Design the ring that clamps a robot joint's output bearing and holds its oil seal. Heights count from the housing's rim, which is 200 mm across. The bearing's split outer ring, 180 mm in diameter, stands 2 mm above it, on a shim picked so that clamping nips it by 0.02 to 0.04 mm; the inner ring turns, out to 148 mm. The housing has eighteen 6.6 mm holes on a 190 mm circle, through which M6 screws reach the robot's link, and six M4 threads midway between some of them. A 135 × 160 × 12 shaft seal runs on a 135 mm flange. The next link turns 17 mm above the rim, and its seal, with a lip of about 201 mm, must slide over the ring. The screwed joint must hold 2400 N m by friction. We build 1200 a year, for grease inside and 0 to 50 °C.

Friction settles the material. With 14 kN on each M6, the eighteen screws hold 18 × 14 × 0.15 × 95 = 3600 N m, half as much again as needed. Under each head that is 14 000 / 44 mm² = 316 MPa, more than 6061 bears. I use C45, turned from hollow bar, drilled in a jig and blackened.

The ring seats on the housing's rim, so the screws get their full preload; a film of flange sealant there keeps the grease in. A step 2 mm up, from 180 mm in to the seal bore's chamfer at 164 mm, closes the bearing ring and stays clear of the turning one. The flange is 8 mm thick and 200 mm across, which lets the link's seal pass.

Inside the screws the ring rises to 15.5 mm, 1.5 mm short of the next link. This boss is 178 mm across and clears the screw heads by 1 mm. It holds the seal in a 160 mm bore against a 1 mm lip. Six 4.5 mm holes take the small screws that keep the gear closed on the bench.

The model, in CadQuery:

```python
"""Large clamp ring. Seats on the housing's rim, closes the bearing's split outer ring, and holds the output's seal. With 14 kN on each screw the screwed joint holds 3600 N m. z = 0 is the face on which the housing seats in its link, 29 mm below the rim."""

import cadquery as cq

flange_d, flange_t, flange_pcd, flange_n, flange_m = 200, 37, 190, 18, 6
out_z = 31
CROSSED_ROLLER_BEARING_OD = 180  # outer diameter
output_seal = (135, 160, 12)
bench_m = 4
clamp_pilot = 2
PLAY = 0.03

HEAD_D = {3: 5.5, 4: 7, 5: 8.5, 6: 10, 8: 13, 10: 16, 14: 21}  # ISO 4762
CLEAR = {3: 3.4, 4: 4.5, 5: 5.5, 6: 6.6, 8: 9, 10: 11, 14: 15.5}
rim_z = out_z - clamp_pilot  # the outer ring stands proud of its housing, and centres the clamp ring


def chamfered(profile):
    """(radius, z) corners of a turned profile that is given as (diameter, z) or (diameter, z, chamfer)."""
    corners, points = [cq.Vector(p[0] / 2, p[1]) for p in profile], []
    for k, (corner, given) in enumerate(zip(corners, profile)):
        if len(given) == 3:
            points += [corner + (other - corner).normalized() * given[2] for other in (corners[k - 1], corners[(k + 1) % len(corners)])]
        else:
            points.append(corner)
    return [(p.x, p.y) for p in points]


def turned(profile):
    """The body of revolution of a profile about the Z axis."""
    return cq.Workplane("XZ").polyline(chamfered(profile)).close().revolve(360, (0, 0, 0), (0, 1, 0))


def clamp_ring_profile():
    _, seal_d, seal_w = output_seal
    stop, pilot, boss = out_z + 0.5 + seal_w, CROSSED_ROLLER_BEARING_OD + PLAY, flange_pcd - HEAD_D[flange_m] - 2
    return [(pilot, rim_z, 0.3), (flange_d, rim_z, 0.3), (flange_d, flange_t, 0.3), (boss, flange_t), (boss, stop + 1, 2), (seal_d - 4, stop + 1), (seal_d - 4, stop), (seal_d, stop),
            (seal_d, out_z, 2), (pilot, out_z)]


rim = cq.Workplane("XY", origin=(0, 0, rim_z))
flange_holes = rim.polarArray(flange_pcd / 2, 180 / flange_n, 360, flange_n).circle(CLEAR[flange_m] / 2).extrude(flange_t - rim_z)
clamp_holes = rim.polarArray(flange_pcd / 2, 0, 360, 6).circle(CLEAR[bench_m] / 2).extrude(flange_t - rim_z)

result = turned(clamp_ring_profile()).cut(flange_holes).cut(clamp_holes)
```
